A toy-like robot's round helmet wants a brow over its eyes, fitted from the front once the helmet is closed. The helmet is a sphere of 24 mm radius above its middle; below it the front draws in slightly, to 23.1 mm ahead of centre at 10.5 mm down, and two 5 mm LEDs look forward 15.1 mm below the middle and must stay in view. The piece is held by the helmet's two 1.7 mm closing screws, 84° to either side of straight ahead and 2 mm down. Aerials 0.8 mm thick come out at 59° to either side, 0.5 mm down, and 20 pieces are needed a year.

The fitting direction sets the shape. A band that reached round past the widest point would have to be sprung on, so this one is half a turn, with ends that run straight back. As drawn, it slides on from the front without being stretched.

I sinter it in nylon, 1.2 mm thick, and stand it upright so that the hoop lies within the layers, where it bends best. Above the middle it follows the sphere with 0.05 mm of gap. Sintering varies by about 0.3 mm, so a tight piece spreads by some tenths as it goes on, which the open hoop does easily. Below, it hangs nearly plumb, and its gap to the helmet's front grows, but stays under 1 mm.

The lower edge stops 12.5 mm down, just over the LEDs' upper edge at 12.6 mm, so the eyes look out from under the brow. The upper edge falls from about 7 mm above the middle in front to 1 mm at the ends. Holes of 1.9 mm take the screws, and 1.4 mm ones the aerials.

The model, in build123d:

```python
"""Visor. A band that follows the dome above its middle, and hangs nearly plumb below it.

-y is forward and z is up. DOME_AT is the helmet's middle: the origin lies 5.5 mm ahead of it and 11.5 mm below it.
"""

import math
from build123d import *

WALL = 1.2
FINE_CLEAR = 1.9
HORN_ACCESS = 4
DOME_R = 24
DOME_AT = (0, 5.5, 11.5)
VISOR_SCREW = (84, -2)
AERIAL_HOLE = (59, -0.5)
AERIAL_HOLE_D = 1.4
VISOR_TOP, VISOR_DROP, VISOR_TUCK, VISOR_END, VISOR_PLAY = 12, 14, 0.8, 10, 0.05
VISOR_HEM = [(-30, 8, 0), (9, 1, 0), (4, -6, 6), (-8, -12.5, 20), (-30, -12.5, 0)]
VISOR_SEAT = DOME_R + WALL


def outline(corners):
    """A face through corners (x, y, radius), each rounded by its radius."""
    with BuildSketch() as sketch:
        Polygon(*[corner[:2] for corner in corners], align=None)
        for x, y, radius in corners:
            if radius:
                fillet(sketch.vertices().sort_by_distance((x, y, 0))[0], radius)
    face = sketch.face()
    return face if face.normal_at().Z > 0 else -face


def bore(d, start, end):
    """A plain cylinder between two points."""
    way = Vector(end) - Vector(start)
    return Solid.make_cylinder(d / 2, way.length, Plane(start, z_dir=way))


def on_dome(side, hole, radius):
    """A place on the helmet's left (-1) or right (1) as seen from in front, with z pointing outward."""
    return Pos(*DOME_AT) * Rot(0, 0, side * hole[0]) * Pos(0, -radius, hole[1]) * Rot(90, 0, 0)


def through_dome(d, hole, inner=DOME_R - 6, outer=DOME_R + 6):
    """Two like cylinders, one on each side."""
    return [bore(d, on_dome(side, hole, inner).position, on_dome(side, hole, outer).position) for side in (-1, 1)]


inner, hem = DOME_R + VISOR_PLAY, outline(VISOR_HEM)
tops = [(math.sqrt(r**2 - VISOR_TOP**2), VISOR_TOP) for r in (inner, inner + WALL)]
with BuildPart() as part:
    with BuildSketch(Plane(DOME_AT, x_dir=(1, 0, 0), z_dir=(0, -1, 0))):
        with BuildLine():
            for r, top in zip((inner, inner + WALL), tops):
                RadiusArc(top, (r, 0), r)
                TangentArc((r, 0), (r - VISOR_TUCK, -VISOR_DROP), tangent=(0, -1))
            Line(*tops)
            Line((inner - VISOR_TUCK, -VISOR_DROP), (inner + WALL - VISOR_TUCK, -VISOR_DROP))
        make_face()
    revolve(axis=Axis(DOME_AT, (0, 0, -1)), revolution_arc=180)
    extrude(part.faces().filter_by(Plane.XZ), VISOR_END, dir=(0, 1, 0))  # the ends run straight on, clear of the dome
    extrude(Pos(*DOME_AT) * (Plane.YZ * hem), 2 * DOME_R, both=True, mode=Mode.INTERSECT)
    add(through_dome(HORN_ACCESS, VISOR_SCREW, VISOR_SEAT) + through_dome(FINE_CLEAR, VISOR_SCREW) + through_dome(AERIAL_HOLE_D, AERIAL_HOLE), mode=Mode.SUBTRACT)

result = part.part
```
